This table carries two lower moulds and swaps them by half turns. Datum: its turning axis and its top face.

- Bearing: 125 mm outside, 22 wide, top flush with the table, under a cap held by four M6 screws on a 146 circle.
- Drive: 14 mm pitch HTD belt, 40 wide, from a 28-tooth pulley at 7:1; up to 1,764 N m.
- Moulds: centred at y = ±240, held by M12. The platen above has holes at x = ±60, 95, 130 and 165, y = 115, 142, 169, 312, 339 and 366; match them. Other moulds will come.
- Pressed-in bushes, 42 mm outside, at x = ±385; equal openings for ejecting at y = ±250.
- Clamping: 440 kN down at y = 240, over a fixed support of 260 x 140, whose top lies 50.06 below the table's top face.

Beside the table, fixed parts begin at 450 radius. Under its rim, three fixed pads reach in to 410 radius, as high as the support. The fixed platen lies 70 below the top face. Make 24 a year.

At 7:1 the table needs 196 teeth, so the pitch circle is 196 x 14/π = 873.44 mm. The rim lies 2.79 mm inside that on the diameter, so I turn it to 873.44 - 2.79 = 870.65 mm; a plain 870 mm disc would be 0.65 mm too small for the pitch. I cut the teeth straight into this rim, which saves a separate ring gear and stays inside the 450 radius. Plain 9 mm rounds would close to 8.5 mm at the mouth, and the belt's teeth couldn't seat. So the gaps are 6.2 mm deep, with a round bottom of 9.3 mm, and open to 9.8 mm at the mouth. They are cut with an HTD 14M cutter for 196 teeth, which gives the flanks their exact form and rounds the tips that the model leaves sharp.

The disc is flame cut from S355 and milled to 50 mm. That leaves 5 mm above and below the 40 mm belt, and 28 mm of steel under the bearing seat. Over the support and the pads it leaves only 50.06 - 50 = 0.06 mm, so the thickness must be held to 50 +0/-0.05 mm. A 115 mm hole through the middle leaves a 5 mm ledge for the bearing's outer ring.

The clamping force goes straight through to the support, 440,000/(260 x 140) = 12 MPa, so the thickness isn't set by bending there. For moulds still to come I extend the M12 pattern to 164 holes, the same in all four quarters, so either mould fits either side. The bush holes and ejector openings are all 42 mm. The finished table weighs about 215 kg and needs a hoist.

The model, in CadQuery:

```python
"""Rotary table, from the middle of its underside; the top face, the brief's datum, lies at z = 50."""

import math
import cadquery as cq


def pair(x, y=0):
    return [(-x, y), (x, y)]


def across(y, x=0):
    return [(x, -y), (x, y)]


def square(x, y=None):
    return pair(x, -(y or x)) + pair(x, y or x)


def polar(radius, angle):
    return radius * math.cos(math.radians(angle)), radius * math.sin(math.radians(angle))


def ring(d, count, start=0):
    return [polar(d / 2, start + k * 360 / count) for k in range(count)]


PITCH = {3: 0.5, 4: 0.7, 5: 0.8, 6: 1, 8: 1.25, 10: 1.5, 12: 1.75, 16: 2, 20: 2.5}  # ISO 261 coarse
EJECTOR_AT = (0, -250)
TABLE_D = 870.65  # the pitch circle of 196 teeth HTD 14M, less 2.79
TABLE_T = 50
TABLE_TEETH = 196
TABLE_BEARING, CAP_SCREWS, INDEX_BUSHES = (80, 125, 22), ring(146, 4, 45), pair(385)  # 6016
MOULD_COLUMNS, MOULD_ROWS, MOULD_REACH = range(60, 240, 35), (115, 142, 169, 196, 312, 339, 366, 393), 412
HUB_HOLE = TABLE_BEARING[1] - 10
INDEX_HOLE = 42
TABLE_BORES = across(EJECTOR_AT[1]) + INDEX_BUSHES
TOOTH_GAP, TOOTH_GAP_AT = 9.3, TABLE_D / 2 - 1.55  # the round bottom, and the radius on which its centre lies; 6.2 deep
TOOTH_MOUTH = [(0, -4.6), (3.1, -5.2), (3.1, 5.2), (0, 4.6)]  # from that centre outward, 9.8 wide at the rim; an HTD 14M cutter gives the exact form


def tapped(body, m, points, depth):
    """Blind threads, with the tap drill three pitches deeper."""
    return (
        body.faces(">Z").workplane(origin=(0, 0, TABLE_T))
        .pushPoints(points).circle(m / 2).cutBlind(-depth)
        .pushPoints(points).circle((m - PITCH[m]) / 2).cutBlind(-(depth + 3 * PITCH[m]))
    )


mould_holes = [h for x in MOULD_COLUMNS for y in MOULD_ROWS if math.hypot(x, y) < MOULD_REACH for h in square(x, y)]

tooth_gap = (
    cq.Workplane("XY").circle(TOOTH_GAP / 2).extrude(TABLE_T)
    .union(cq.Workplane("XY").polyline(TOOTH_MOUTH).close().extrude(TABLE_T))
    .val()
)
tooth_gaps = (
    cq.Workplane("XY")
    .polarArray(TOOTH_GAP_AT, 180 / TABLE_TEETH, 360, TABLE_TEETH)
    .eachpoint(lambda loc: tooth_gap.moved(loc))
)

table = (
    cq.Workplane("XY")
    .circle(TABLE_D / 2)
    .circle(HUB_HOLE / 2)
    .pushPoints(TABLE_BORES).circle(INDEX_HOLE / 2)
    .pushPoints(mould_holes).circle(12 / 2)
    .extrude(TABLE_T)
    .cut(tooth_gaps)
)
table = (
    table.faces(">Z").workplane(origin=(0, 0, TABLE_T))
    .circle(TABLE_BEARING[1] / 2).cutBlind(-TABLE_BEARING[2])
)
table = tapped(table, 6, CAP_SCREWS, 17)

result = table
```
